- Round cover above a sweeper's rotating disc brush. It carries a spray nozzle and a touch-sensitive strip.
- Datum: brush axis, and the underside of the motor plate.
- Motor plate: four M6 screws on a 76 mm circle, 90° apart. A 62 mm gear housing passes through the middle.
- Brush: its cup, 228 mm across, turns 38 mm below the datum. Bristles spread to 510 mm.
- Nozzle: M16 bulkhead fitting, 108 mm from the axis, spraying forward. One part must serve left and right.
- Touch strip: 990 mm long, 12 mm thick, bonded round the rim.
- Load: 120 N at the rim, from any side.
- Water, grit, stones.
- Annual need: 100.

A round, shallow dish suits spinning: one mandrel is cheap enough for 100 a year. Aluminium 3003 forms well, and at 1.5 mm the dish weighs about 0.3 kg at the end of the arm.

The touch strip sets the diameter. Its 990 mm length closes on a rim about 304 mm across. The rim turns down in steps, which stiffens it against a 120 N knock and gives the strip a steep band to bond to.

The whole dish is 26.5 mm deep, so its edge stays above the brush's cup. Between crown and rim the wall slopes gently; the 16.5 mm nozzle hole sits there.

A 63 mm centre hole clears the gear housing. The four screw holes are 90° apart, so a quarter turn puts the nozzle in front on the other side. Drilling follows spinning, then powder coat.

The model, in CadQuery:

```python
"""Brush guard. A spun dish with a stepped rim; z runs down from the inside of its crown."""

from math import cos, radians, sin
import cadquery as cq

GUARD_R = 152
NOZZLE_R, NOZZLE_CLOCK, NOZZLE_HOLE = 108, 45, 16.5  # on the guard, toward the front
Z = cq.Vector(0, 0, 1)

CLEAR = {3: 3.4, 4: 4.5, 5: 5.5, 6: 6.6, 8: 9, 10: 11, 12: 13}
BRUSH_MOTOR_BOLTS = (76 / 2, 45, 360, 4)  # radius, start angle, sweep, count
GUARD_T, GUARD_HOLE = 1.5, 63
GUARD_MANDREL = [(0, 0), (70, 0), (GUARD_R - 22, 8), (GUARD_R - 14, 15), (GUARD_R - 7, 16), (GUARD_R - 3.5, 18.5), (GUARD_R - GUARD_T, 25)]


def guard_outside():
    inside = [cq.Vector(*point) for point in GUARD_MANDREL]
    normals = [(b - a).normalized().cross(Z) for a, b in zip(inside, inside[1:])]
    return [
        (p + (m + n) * (GUARD_T / (1 + m.dot(n)))).toTuple()[:2]
        for p, m, n in zip(inside, normals[:1] + normals, normals + normals[-1:])
    ]


def nozzle_seat():
    """On the inside of the guard's cone."""
    (r0, z0), (r1, z1) = GUARD_MANDREL[1:3]
    out = cq.Vector(cos(radians(NOZZLE_CLOCK)), sin(radians(NOZZLE_CLOCK)), 0)
    return cq.Plane(
        origin=out * NOZZLE_R + Z * (z0 + (z1 - z0) * (NOZZLE_R - r0) / (r1 - r0)),
        xDir=Z.cross(out),
        normal=Z * (r1 - r0) - out * (z1 - z0),
    )


centre_hole = cq.Workplane("XY").circle(GUARD_HOLE / 2).extrude(-GUARD_T)
bolt_holes = cq.Workplane("XY").polarArray(*BRUSH_MOTOR_BOLTS).circle(CLEAR[6] / 2).extrude(-GUARD_T)
nozzle_hole = cq.Workplane(nozzle_seat()).workplane(offset=2).circle(NOZZLE_HOLE / 2).extrude(-6)

guard = (
    cq.Workplane("XZ")
    .polyline(GUARD_MANDREL + guard_outside()[::-1])
    .close()
    .revolve(360, (0, 0, 0), (0, 1, 0))
    .cut(centre_hole)
    .cut(bolt_holes)
    .cut(nozzle_hole)
)

result = guard
```
